A decorative panel fills the window in the side of a toy robot's left foot. It should look like machinery and hold a coloured disc.

Requirements, with the datum on the shell's outer face, u rearward, v up, height outward:

- Window corners (u, v, radius): (−56.5, −13.9, 3.5), (54, −14.4, 8), (50, 9.4, 11), (−27, 23.1, 17), (−46, 4.4, 22). The shell is 2 mm thick there.
- The panel goes in from inside the shell.
- The disc is 17 mm across, with a stem 2.9 mm in diameter and 3.4 mm long, and is cemented in. Its centre is at (−20, 0.5), and it should stand proud of the shell.
- A motor's terminals end 3.5 mm behind the outer face near (−5, 5).
- It sees only knocks and a child's fingers.
- 100,000 a year.

The relief does the decorating, so one grey ABS moulding replaces a cluster of small glued pieces.

A flange 1.3 mm thick reaches 1.4 mm past the window all round and gives the cement a seat behind the shell. On it, a field fits the window with 0.3 mm of clearance and lies 1.5 mm below the outer face. That depth makes bars, blocks and ring read as separate machinery. The bars rise 0.3 to 0.4 mm above the face and the three blocks to 0.7, with rounded tops and sides drafted for the pull.

A ring standing 2.2 mm proud surrounds the disc, whose seat is at 1.2 mm. The stem enters a 3 mm hole through a short boss. Under the ring and the blocks the back is hollowed, because solid lumps there would leave sink marks on the show side. Solid bars would be up to 3.7 mm from top to back against 1.8 mm for the plate beside them, and could sink too. So each has a slot from the back, about 1.5 mm wide and ending 1.2 mm below the outer face, which leaves 1.5 to 1.6 mm over it and 1.1 mm on each side. The back stays within 3.3 mm of the outer face, which by itself would leave only 0.2 mm to the motor's terminals. The mouldings and the motor together can vary by more than that, and the terminals would then press on the panel. So the back has a recess 10 mm across and 0.5 mm deep at (−5, 5), which leaves 1.3 mm of plate and a gap of 0.7 mm. It is wide enough for its edge to run out into the bars' slots, with no thin ridge left between.

The model, in build123d:

```python
"""Left pod panel."""

import math
from functools import cache
from build123d import *

WALL = 2
THIN = 1.6  # wall of the small mouldings
DRAFT = 1
POD_TUMBLE = -0.16
PANEL = [(-56.5, 21, 3.5), (54, 20.5, 8), (50, 44, 11), (-27, 57.5, 17), (-46, 39, 22)]
PANEL_Z = 35
DISC_AT, DISC_D = (-20, 0.5), 17  # on the panel
PANEL_BARS = [(-9, 11, 14), (-7, 14, 9.3), (-6, 17, 4.6), (-6, 20, -0.1), (21, 48.5, -1.2), (33, 47, 3.5), (33, 43, 8), (-8, 8, -10.8)]  # u from, u to, v of the centre line
PANEL_BLOCKS = [(11, 23), (24.6, 36.6), (38.2, 48)]


def tan(degrees):
    return math.tan(math.radians(degrees))


def rect(u0, u1, v0, v1, r=0):
    return [(u0, v0, r), (u1, v0, r), (u1, v1, r), (u0, v1, r)]


def oblong(u, v, width, height, r=None):
    """A rectangle about (u, v); without r, its ends are round."""
    return rect(u - width / 2, u + width / 2, v - height / 2, v + height / 2, min(width, height) / 2 - 0.05 if r is None else r)


def bends(corners, inset=0):
    """For each corner of a polygon that is moved inward by inset: where its arc starts, its tip, where the arc ends, and the cosine of half its turn."""
    spots = [Vector(u, v) for u, v, _ in corners]
    way = math.copysign(1, sum(a.cross(b).Z for a, b in zip(spots, spots[1:] + spots[:1])))
    for k, spot in enumerate(spots):
        come, go = (spot - spots[k - 1]).normalized(), (spots[(k + 1) % len(spots)] - spot).normalized()
        turn = math.atan2(come.cross(go).Z, come.dot(go))
        tip = spot + Vector(0, 0, way).cross(come + go).normalized() * (inset / math.cos(turn / 2))
        r = max(corners[k][2] - inset * math.copysign(1, turn * way), 0.2) if corners[k][2] else 0
        reach = r * abs(math.tan(turn / 2))
        yield tip - come * reach, tip, tip + go * reach, math.cos(turn / 2)


def outline(corners, inset=0):
    """The closed wire of a polygon with rounded corners, moved inward by inset."""
    arcs, edges = list(bends(corners, inset)), []
    for (a, tip, c, weight), following in zip(arcs, arcs[1:] + arcs[:1]):
        if a != c:
            edges.append(Edge.make_three_point_arc(a, (a + c + tip * (2 * weight)) / (2 + 2 * weight), c))
        edges.append(Edge.make_line(c, following[0]))
    return Wire(edges)


def prism(at, corners, start, end, draft=0, inset=0):
    """The outline at height start over the plane, drawn to end; it narrows on the way by the draft."""
    first = at.offset(start) * outline(corners, inset)
    if not draft:
        return Solid.extrude(Face(first), at.z_dir * (end - start))
    return Solid.make_loft([first, at.offset(end) * outline(corners, inset + abs(end - start) * tan(draft))], ruled=True)


def peg(at, u, v, start, end, d, draft=0):
    """A round of diameter d at height start over the plane, drawn to end; it narrows on the way by the draft."""
    base, length = Plane(at.from_local_coords((u, v, start)), at.x_dir, at.z_dir * math.copysign(1, end - start)), abs(end - start)
    return Solid.make_cone(d / 2, d / 2 - length * tan(draft), length, base) if draft else Solid.make_cylinder(d / 2, length, base)


def turned(profile, axis=Axis.Z):
    """A solid of revolution from corners (along the axis, radius, corner radius)."""
    across = Vector(0, 1, 0) if axis == Axis.Z else Vector(0, 0, 1)
    return Solid.revolve(Plane((0, 0, 0), axis.direction, axis.direction.cross(across)) * Face(outline(profile)), 360, axis)


def bump(at, corners, start, end, round_by):
    """A raised pad whose top edge is rounded."""
    pad = prism(at, corners, start, end, 2)
    return pad.fillet(round_by, pad.faces().sort_by(Axis(at.origin, at.z_dir))[-1].edges())


@cache
def make_left_pod_panel():
    """Mock machinery on a plate behind the pod's window; z = 0 is the pod's outer face."""
    opening = [(y + 0.03, (z - PANEL_Z) * math.hypot(1, POD_TUMBLE) + 0.3, r) for y, z, r in PANEL]
    field, (u, v) = 0.5 - WALL, DISC_AT
    with BuildPart() as part:
        add(prism(Plane.XY, opening, -WALL - 1.3, -WALL, inset=-1.4))
        add(prism(Plane.XY, opening, -WALL, field, inset=0.3))
        add([bump(Plane.XY, oblong((a + b) / 2, height, b - a, 3.7, 1.6), field, 0.4, 1.3) for a, b, height in PANEL_BARS])
        add(bump(Plane.XY, oblong(6.3, -7.6, 3.6, 8, 1.6), field, 0.3, 1.2))
        add([bump(Plane.XY, rect(a, b, -11.8, -4.2, 1.2), field, 0.7, 0.7) for a, b in PANEL_BLOCKS])
        add([prism(Plane.XY, rect(a, b, -11.8, -4.2, 2), -4, -1.2, DRAFT, THIN) for a, b in PANEL_BLOCKS], mode=Mode.SUBTRACT)
        add([prism(Plane.XY, oblong((a + b) / 2, height, b - a, 3.7, 1.6), -4, -1.2, DRAFT, 1.05) for a, b, height in PANEL_BARS], mode=Mode.SUBTRACT)  # slots keep the bars from sinking
        add(prism(Plane.XY, oblong(6.3, -7.6, 3.6, 8, 1.6), -4, -1.2, DRAFT, 1.05), mode=Mode.SUBTRACT)
        add(peg(Plane.XY, -5, 5, -4, -2.8, 10, DRAFT), mode=Mode.SUBTRACT)  # clears the motor's terminals
        add(Pos(u, v) * turned([(field, 0, 0), (1.2, 0, 0), (1.2, DISC_D / 2 + 0.45, 0), (2.2, DISC_D / 2 + 0.5, 0), (2.2, 11.7, 0.8), (field, 14.2, 0)]))
        add(Pos(u, v) * turned([(-4, 0, 0), (-0.3, 0, 0), (-0.3, 11.3, 0), (-4, 13, 0)]), mode=Mode.SUBTRACT)
        add(peg(Plane.XY, u, v, -0.3, -2.6, 6))
        with Locations(DISC_AT):
            Hole(1.5, 5)
    return part.part


result = make_left_pod_panel()
```
